A small gearmotor closes a tow arm's brake by screwing a pressure plate down. Heights are from the underside of a fixed 10 mm plate, which holds a flanged bush of 10 mm bore; its 18 mm flange lies at 0 to -1 mm. The pressure plate, 12 mm thick with an M10 thread, cannot turn. Its top is at -3.5 mm when released, and it must move 0.5 mm down and 1 mm up. Another part's face is at -18 mm. The motor's gear has an 8 mm D-shaped bore, flat 3 mm from the axis, from +18 to +42 mm. It gives 2 N m, 4 at peak. Thrust is about 1.7 kN upward. Indoors, 300 a year.

The spindle turns in place while the pressure plate travels on its thread. M10 × 1.5 covers the whole 1.5 mm of travel in one turn, and it locks itself, so the brake holds with the motor off.

An 18 mm collar takes the thrust on the bush's flange: 1,700 / 176 = 10 MPa. Its lower face, at -2.5 mm, also stops the plate after 1 mm of release. Above the plate a clip groove keeps the spindle from dropping.

The thread ends at -16.5 mm, 1.5 mm clear of the part below. Its 7.8 mm relief sees 36 MPa. The weakest section in the thrust's path is the collar, which is only 1.5 mm thick and stands out 4 mm from the shaft. As a ring plate held at its root it carries about 103 N mm per mm there: 6 × 103 / 1.5² = 275 MPa. The motor's 4 N m peak doubles the thrust and makes that 550 MPa, where normalised C45 yields at about 305 MPa, so in C45 the collar would bend. The bush's flange and the released plate leave no room for a thicker one. The spindle is therefore made of 42CrMo4, quenched and tempered, which yields at about 750 MPa, 1.36 times the stress at the peak. The drive end is 7.96 mm with a milled flat, and 18 mm of it lies in the gear.

The 42CrMo4 bar is bought quenched and tempered, then turned and threaded, the flat is milled last, and the part is blackened.

The model, in OpenSCAD:

```openscad
// Brake spindle, 42CrMo4 quenched and tempered. z = 0 is the brake plate's underside; the collar takes the thrust.

$fn = 96;
eps = 0.01;

NOSE_ZS = [457, 517];
PIVOT_Z = (NOSE_ZS[0] + NOSE_ZS[1]) / 2;
LUG_REACH = 62;
DISC_Z = PIVOT_Z + LUG_REACH;
DISC_T = 4;
BRAKE_GAP = 0.5;
BRAKE_BACK = 1;
LINING_T = 2;
PRESSURE_T = 12;
BRAKE_THREAD = 10;
PRESSURE_Z = DISC_Z + DISC_T + BRAKE_GAP + LINING_T;
BRAKE_PLATE_Z = 571;
BRAKE_PLATE_T = 10;
SPINDLE_D = 18;
DRIVE_END_D = 8;
DRIVE_END_FLAT = 3;
DRIVE_END_ZS = [14, 36];
CLIP_10 = [8, 1];  // groove diameter, clip thickness
PIN_PLAY = 0.05;
CLIP_PLAY = 0.5;

SPINDLE_COLLAR = PRESSURE_Z + PRESSURE_T + BRAKE_BACK - BRAKE_PLATE_Z;
SPINDLE_TIP = PRESSURE_Z - 1 - BRAKE_PLATE_Z;
SPINDLE_CLIP = BRAKE_PLATE_T + CLIP_PLAY;

// The half section of a sleeve.
module ring_section(bore, d, z0, z1) {
    translate([bore / 2, z0])
        square([(d - bore) / 2, z1 - z0]);
}

// The (radius, z) outline of the turned spindle.
module half_section() {
    m = BRAKE_THREAD / 2;
    r = (10 - PIN_PLAY) / 2;
    end = DRIVE_END_D / 2 - 0.02;
    step = DRIVE_END_ZS[0];
    top = DRIVE_END_ZS[1];

    difference() {
        polygon([
            [0, SPINDLE_TIP],
            [m - 1, SPINDLE_TIP],
            [m, SPINDLE_TIP + 1],
            [m, SPINDLE_COLLAR],
            [SPINDLE_D / 2, SPINDLE_COLLAR],
            [SPINDLE_D / 2, -1],
            [r, -1],
            [r, step - 0.5],
            [r - 0.5, step],
            [end, step],
            [end, top - 0.5],
            [end - 0.5, top],
            [0, top]
        ]);
        ring_section(7.8, 20, SPINDLE_COLLAR - 2.5, SPINDLE_COLLAR);
        ring_section(CLIP_10[0], 20, SPINDLE_CLIP, SPINDLE_CLIP + CLIP_10[1] + 0.05);
    }
}

difference() {
    rotate_extrude() half_section();

    // drive flat
    translate([DRIVE_END_FLAT, -5, DRIVE_END_ZS[0] + 3])
        cube([5, 10, DRIVE_END_ZS[1] - DRIVE_END_ZS[0] - 3 + eps]);
}
```
